A child wears this frame of a toy mechanical hand on the back of the right hand; 60,000 are needed a year, and each digit pulls with up to 25 N. With X forward from the wrist edge and Y toward the thumb, four finger rays leave (-345, 11.5) at 2.7, 0, -2.7 and -5.4°, each with two 10 x 3 mm root tabs at X 165.5, 6 mm either side, a 10 x 3 mm band post head between them at X 168.5 that stands 1.5 mm above the frame's underside, and pairs of lever tabs, 9 and 5.5 mm long, at X 71.8 and 94.6, 3.2 mm either side. A 15.6 mm collar turns at (8.4, 61) while an 11.5 x 3 mm tab, standing aslant, sweeps 40° round it at 33 mm; a fixed cross post, 13 mm across, stands at (54.6, 61), 3 mm thumb arms swing 10.1 mm either side of a -27° line through (109.4, 66.2), and a side wall, thumb bracket, foam liner, foam knuckle guard and strap also attach.

Everything meets this part in one plane, so it is a flat plate of 3 mm MDF, laser cut with all its slots in one set-up. That keeps the pivots true to each other.

The front edge is an arc about the same centre as the finger rays, so all four fingers stand out equally. Fixed tabs get 0.2 mm: slots are 3.2 mm wide, and 10.2 mm long at the roots. More than 8 mm of board remains between the root slots of neighbouring fingers.

The turning collar gets 0.3 mm, in a 15.9 mm hole. The sweeping tab stands aslant, so its curved slot is 10.5 mm wide, and the slot's slanted closed end meets the tab flat and stops the thumb. The arms' slots are 4 mm wide, which leaves 0.5 mm a side.

The side wall goes over tabs on the long edge. At the wrist, two barbed tongues in notches hold the liner without loose parts.

CAD program (CadQuery, mm):

```python
"""Back plate."""

from math import cos, radians, sin, tan
import cadquery as cq

BOARD, FIT, PLAY = 3, 0.2, 0.3
SLOT = BOARD + FIT
FOAM = 6
BAND_THICK = 1.2
BAND_WIDE = 1.5
TAB_HEAD = 2
LONG_TAB = 21
RING_TAB = 10
FAN_RADIUS, FAN_Y, FAN_STEP = 345, 11.5, 2.7
KNUCKLE_X = 187.5
ROOT_GAP = 9
ROOT_POST_X = -19
ROOT_RING_X = -22
POST_WINDOW = (14.5, 5)
LEVER_X = 76
LEVER_GAP = 3.4
CHEEK_TABS = ((-8.7, 0.3), (15.8, 21.3))
INPUT_X = 8.4
SECTOR_Y = 61
MODULE = 2.2
TEETH = 21
THRUST_COLLAR = 15.6
BUSH_FLANGE = 1
CROSS = 13
THUMB_X = 109.4
THUMB_Y = 66.2
THUMB_TURN = -27
ARM_SLOT, ARM_SLOT_WIDE = (-16.5, 18.1), 4
BRACKET_TABS = (-18.5, 14.2)
PLATE_SIDE, PLATE_FRONT, FRONT_ARC = -50.5, 181.3, (-6.9, 4)
WRIST_NOTCHES, WRIST_NOTCH = ((1.8, 36.4), (4.3, -40)), 10.6
WRIST_TONGUE, WRIST_TONGUE_LONG, WRIST_BARB, WRIST_BARB_LONG = 3, 6.2, 5.4, 1.6
INPUT_LOBE, DRIVEN_LOBE, GUIDE_SLOT = 45.5, 24, (27, 37.5, 36, 28.5, 93)  # the slot's closed end is slanted to meet the sweeping tab flat
PLATE_THUMB_SIDE = [(76.5, 71.5, 1), (90, 81.3), (104.5, 93.3, 11), (135.2, 79, 11), (135.2, 48.5, 3)]
PLATE_WRIST = [(-15, 100.2), (-19.3, 99, 3), (-19.3, 94, 1), (-16.8, 93.3), (-16.3, 89.7), (-22.2, 87.6, 1.5), (-17, 74, 1.5), (-10.8, 75.2), (-10.8, 72.4),
               (-12.8, 71, 1), (-4.2, 49, 8), (-3.5, 41.7, 1)]
TAIL_NOTCHES, TAIL_NOTCH = ((-19, 88.3), (-15, 75)), 2.2
KEYHOLE_X, KEYHOLE_Y, KEYHOLE = 28.8, 7, 14.6
KEYHOLE_TONGUE = [(-1.7, 8), (-1.7, 3.6, 0.4), (-3, 3.6, 0.7), (-3, 1.3, 0.9), (3, 1.3, 0.9), (3, 3.6, 0.7), (1.7, 3.6, 0.4), (1.7, 8)]
WALL_TABS, WALL_DOWEL = ((5, 19.5), (39, 46)), (81.3, 102)
LINER_PEGS = ((80.5, 49.5, 2), (80.3, -44, -3.5))
GUARD_X = 59.6
GUARD_TABS = ((-23.5, -11.5), (14.3, 26.3))
TAPE_X = 28.2
TAPE_PITCH = 9.6
TAPE_WIDE = 6
TAPE_CROSS = 53

HALF = BOARD / 2


def at(x, y, turn=0):
    """A place on the plate, turned about z."""
    return cq.Location((x, y, 0), (0, 0, 1), turn)


def polar(radius, angle, x=0, y=0):
    return (x + radius * cos(radians(angle)), y + radius * sin(radians(angle)))


def arc_corners(radius, start, end, x=0, y=0):
    """Three corners that give an arc about (x, y)."""
    return [polar(radius, start, x, y), (*polar(radius / cos(radians(end - start) / 2), (start + end) / 2, x, y), radius), polar(radius, end, x, y)]


def rounded(points, radii):
    """A closed wire through points, each corner rounded as far as its sides allow."""
    count = len(points)
    sides = [points[(i + 1) % count] - points[i] for i in range(count)]
    halves = [sides[i - 1].getAngle(sides[i]) / 2 for i in range(count)]
    wanted = [r * tan(h) for r, h in zip(radii, halves)]
    room = [min(1, sides[i].Length / (wanted[i] + wanted[(i + 1) % count] or 1e-9)) for i in range(count)]
    backs = [wanted[i] * min(room[i - 1], room[i]) for i in range(count)]
    edges = []
    for i, point in enumerate(points):
        before, after = sides[i - 1].normalized(), sides[i].normalized()
        if backs[i] > 1e-6:
            edges.append(cq.Edge.makeTangentArc(point - before * backs[i], before, point + after * backs[i]))
        if sides[i].Length - backs[i] - backs[(i + 1) % count] > 1e-6:
            edges.append(cq.Edge.makeLine(point + after * backs[i], point + sides[i] - after * backs[(i + 1) % count]))
    return cq.Wire.assembleEdges(edges)


def outline(corners):
    """A board inside a list of corners."""
    wire = rounded([cq.Vector(c[0], c[1], -HALF) for c in corners], [c[2] if len(c) > 2 else 0 for c in corners])
    return cq.Workplane("XY", origin=(0, 0, -HALF)).add(wire).toPending().extrude(BOARD)


def hook_tab(start, end, way, grip, head, notch=BAND_THICK):
    """A tab from x = start to end, notched at one end (way -1 or 1) for a band that it shares with another."""
    plain, hooked = (start, end)[::way]
    waist, chin, top = hooked - way * notch, grip + BAND_WIDE, grip + BAND_WIDE + head
    return outline([(plain, -0.5), (hooked, -0.5), (hooked, grip), (waist, grip), (waist, chin), (hooked, chin), (hooked, top, 1.5), (plain, top, 1.5)])


def blocks(length, width, places):
    """Equal rectangles, as thick as the board, at each of the places."""
    return cq.Workplane("XY").pushPoints(places).box(length, width, BOARD)


def disc(radius, x, y):
    return cq.Workplane("XY", origin=(x, y, 0)).cylinder(BOARD, radius)


SECTOR_CENTRES = MODULE * TEETH
DRIVEN_X = INPUT_X + SECTOR_CENTRES
THRUST_HOLE = THRUST_COLLAR + PLAY
BUSHED = SLOT + 2 * BUSH_FLANGE
THUMB_GAP = 2 * BOARD + BUSHED
ARM_Y = THUMB_GAP / 2 + BOARD + HALF
RAYS = [at(-FAN_RADIUS, FAN_Y, FAN_STEP * (1 - i)) * at(FAN_RADIUS, 0) for i in range(4)]
THUMB_PLAN = at(THUMB_X, THUMB_Y, THUMB_TURN)

heel_corner, crown, thumb_corner = arc_corners(FAN_RADIUS + PLATE_FRONT, *FRONT_ARC, -FAN_RADIUS, FAN_Y)
(rear_x, rear_y), (heel_x, heel_y) = WRIST_NOTCHES
notch = WRIST_NOTCH / 2
plate = outline([(-1, PLATE_SIDE, 1), (WALL_DOWEL[1] + 12, PLATE_SIDE), (*heel_corner, 4), crown, (*thumb_corner, 4),
                 *reversed(PLATE_THUMB_SIDE), (DRIVEN_X, SECTOR_Y), *arc_corners(INPUT_LOBE, 30, 118, INPUT_X, SECTOR_Y), *PLATE_WRIST,
                 (rear_x, rear_y + notch), (rear_x, rear_y - notch), (-3, rear_y - notch, 1), (-0.5, heel_y + notch, 1),
                 (heel_x, heel_y + notch), (heel_x, heel_y - notch), (-0.5, heel_y - notch, 1)])
plate = plate.union(disc(DRIVEN_LOBE, DRIVEN_X, SECTOR_Y))

# Barbed tongues that the liner's tabs hook on
barb = outline([(0, -WRIST_BARB / 2, 0.4), (0, WRIST_BARB / 2, 0.4), (-WRIST_BARB_LONG, WRIST_TONGUE / 2, 1), (-WRIST_BARB_LONG, -WRIST_TONGUE / 2, 1)])
plate = plate.union(blocks(2 * WRIST_TONGUE_LONG, WRIST_TONGUE, WRIST_NOTCHES))
for x, y in WRIST_NOTCHES:
    plate = plate.union(barb.translate((x - WRIST_TONGUE_LONG, y, 0)))

# Tabs for the side wall
for (start, end), way in zip(WALL_TABS, (1, -1)):
    tab = hook_tab(-end, -start, way, BOARD, TAB_HEAD)
    plate = plate.union(tab.rotate((0, 0, 0), (0, 0, 1), 180).translate((0, PLATE_SIDE, 0)))
plate = plate.union(blocks(WALL_DOWEL[1] - WALL_DOWEL[0], 2 * BOARD, [(sum(WALL_DOWEL) / 2, PLATE_SIDE)]))
plate = plate.cut(blocks(TAIL_NOTCH, TAIL_NOTCH, [at(x, y, 20) for x, y in TAIL_NOTCHES]))

# Finger roots and lever brackets
plate = plate.cut(blocks(RING_TAB + FIT, SLOT, [ray * at(KNUCKLE_X + ROOT_RING_X, side * (ROOT_GAP + BOARD) / 2) for ray in RAYS for side in (1, -1)]))
plate = plate.cut(blocks(*POST_WINDOW, [ray * at(KNUCKLE_X + ROOT_POST_X, 0) for ray in RAYS]))
for start, end in CHEEK_TABS:
    places = [ray * at(LEVER_X + (start + end) / 2, side * (LEVER_GAP + BOARD) / 2) for ray in RAYS for side in (1, -1)]
    plate = plate.cut(blocks(end - start + FIT, SLOT, places))

# Thumb: posts, the sweeping tab's curved slot, arms and bracket
inner, outer, inner_end, outer_end, opened = GUIDE_SLOT
guide = outline(arc_corners(inner, opened, inner_end) + arc_corners(outer, outer_end, opened))
plate = plate.cut(disc(THRUST_HOLE / 2, INPUT_X, SECTOR_Y))
plate = plate.cut(guide.translate((INPUT_X, SECTOR_Y, 0)))
plate = plate.cut(blocks(CROSS + FIT, SLOT, [at(DRIVEN_X, SECTOR_Y, turn) for turn in (0, 90)]))
plate = plate.cut(blocks(ARM_SLOT[1] - ARM_SLOT[0], ARM_SLOT_WIDE, [THUMB_PLAN * at(sum(ARM_SLOT) / 2, side * ARM_Y) for side in (1, -1)]))
plate = plate.cut(blocks(RING_TAB + FIT, SLOT, [THUMB_PLAN * at(x, 0) for x in BRACKET_TABS]))

# Liner, guard and strap
plate = plate.cut(blocks(LONG_TAB + FIT, SLOT, [at(*peg) for peg in LINER_PEGS]))
for start, end in GUARD_TABS:
    plate = plate.cut(blocks(FOAM + FIT, end - start + FIT, [(GUARD_X, (start + end) / 2)]))
plate = plate.cut(blocks(TAPE_PITCH + TAPE_WIDE + 1, BOARD + 1, [(TAPE_X, TAPE_CROSS + 0.8)]).edges("|Z").fillet(0.5))
plate = plate.cut(disc(KEYHOLE / 2, KEYHOLE_X, KEYHOLE_Y))
plate = plate.union(outline(KEYHOLE_TONGUE).translate((KEYHOLE_X, KEYHOLE_Y, 0)))

result = plate
```
